Two of these carry a scooter's battery under its chassis. The pack weighs 1.05 kg and is 97 mm wide and 20 mm high, with 3 mm rounded edges.

From the middle of the pack's underside: on each side, 58.5 mm out and 27.8 mm up, the chassis has a flat boss with an M4 thread, facing down. Foam pads between pack and chassis are squeezed from 6 to 3.8 mm and push the pack down. The floor of the enclosing box is 2.2 mm below the pack, and its ribs leave a lane 20 mm wide for this part.

Kerbs double the pack's weight, which makes about 10 N for each part, besides the foam. A workshop must be able to free the pack with a screwdriver. The space is closed but may be damp. 60,000 a year.

With only 2.2 mm under the pack, a thin metal band is the natural answer. Galvanised DX51D of 1.2 mm leaves 1 mm to the floor, and 14 mm of width fits the lane and carries an M4 screw head.

Strength is no issue: 5 N on each leg, 9 mm from the screw, gives 45 N mm. Over the 2.3 mm³ left beside the screw hole that is 20 MPa, which leaves ample room for the foam's push.

The band is a U, 97.6 mm wide inside, so the pack slips in with 0.3 mm at each side. The lower inside bends have a radius of 1.2 mm, equal to the thickness and smaller than the pack's rounding, so they don't press on it. The feet turn outward to 64.5 mm, lie flat on the bosses and have 4.5 mm holes.

At this number it is pierced, bent and cut off in a progressive die. A third 4.5 mm hole, in the middle, guides the strip through it.

The part in build123d (millimetres):

```python
"""Battery strap. It hangs the pack from the chassis. z = 0 is its inside, and it runs along y."""

import math
from build123d import *

DRAFT = 2
both = lambda *spots: [(x, side * y) for x, y in spots for side in (1, -1)]
BATTERY_Z = -37.8
BATTERY = (97, 268, 20)
STRAP_WIDE = 14
STRAP_T = 1.2
STRAP_SEAT = -10
STRAP_SCREW = 58.5
STRAP_END = 64.5
STRAP_HALF, STRAP_HIGH = BATTERY[0] / 2 + 0.3, STRAP_SEAT - BATTERY_Z
FRONT = Plane.YZ


def outline(*corners):
    """A flat face through (u, v) or (u, v, corner radius)."""
    with BuildSketch() as flat:
        with BuildLine():
            Polyline(*[c[:2] for c in corners], close=True)
        make_face()
        for u, v, r in (c for c in corners if len(c) > 2):
            fillet(flat.vertices().sort_by_distance((u, v, 0))[0], r)
    return flat.face()


def rounded(long, wide, r, at=(0, 0)):
    return outline(*[(at[0] + u * long / 2, at[1] + v * wide / 2, r) for u, v in ((1, 1), (-1, 1), (-1, -1), (1, -1))])


def drafted(face, start, end, draft=DRAFT, on=Plane.XY):
    """The face drawn from height start, where it has its size, to end, narrowing by draft."""
    solid = Solid.extrude(Pos(0, 0, start) * face, (0, 0, end - start))
    if draft:
        solid = solid.draft([side for side in solid.faces() if abs(side.normal_at().Z) < 0.5], Plane((0, 0, start), z_dir=(0, 0, end - start)), draft)
    return on.location * solid


def prism(face, start, end, on=Plane.XY):
    return drafted(face, start, end, 0, on)


def peg(d, start, end, at=(0, 0), draft=DRAFT, on=Plane.XY):
    """A boss or cored hole, d across at start, narrowing by draft toward end."""
    base, high = Plane(on.from_local_coords((*at, start)), on.x_dir, on.z_dir * math.copysign(1, end - start)), abs(end - start)
    return Solid.make_cone(d / 2, d / 2 - high * math.tan(math.radians(draft)), high, base) if draft else Solid.make_cylinder(d / 2, high, base)


def rod(d, start, end, at=(0, 0), on=Plane.XY):
    return peg(d, start, end, at, 0, on)


def mirrored(points):
    """A half profile (u, v) and its image in u = 0, from -u to +u."""
    return [(-p[0], *p[1:]) for p in points[::-1] if p[0]] + list(points)


t, half, high = STRAP_T, STRAP_HALF, STRAP_HIGH
inside, outside = [(half, 0, t), (half, high, 2 * t), (STRAP_END, high)], [(half + t, -t, 2 * t), (half + t, high - t, t), (STRAP_END, high - t)]
with BuildPart() as strap:
    add(prism(outline(*mirrored(inside), *mirrored(outside)[::-1]), -STRAP_WIDE / 2, STRAP_WIDE / 2, FRONT))
    add(prism(rounded(STRAP_WIDE, 2 * STRAP_END, 3), -t, high), mode=Mode.INTERSECT)
    add([rod(4.5, -t, high, at) for at in [(0, 0), *both((0, STRAP_SCREW))]], mode=Mode.SUBTRACT)  # the middle one is the die's pilot hole

result = strap.part
```
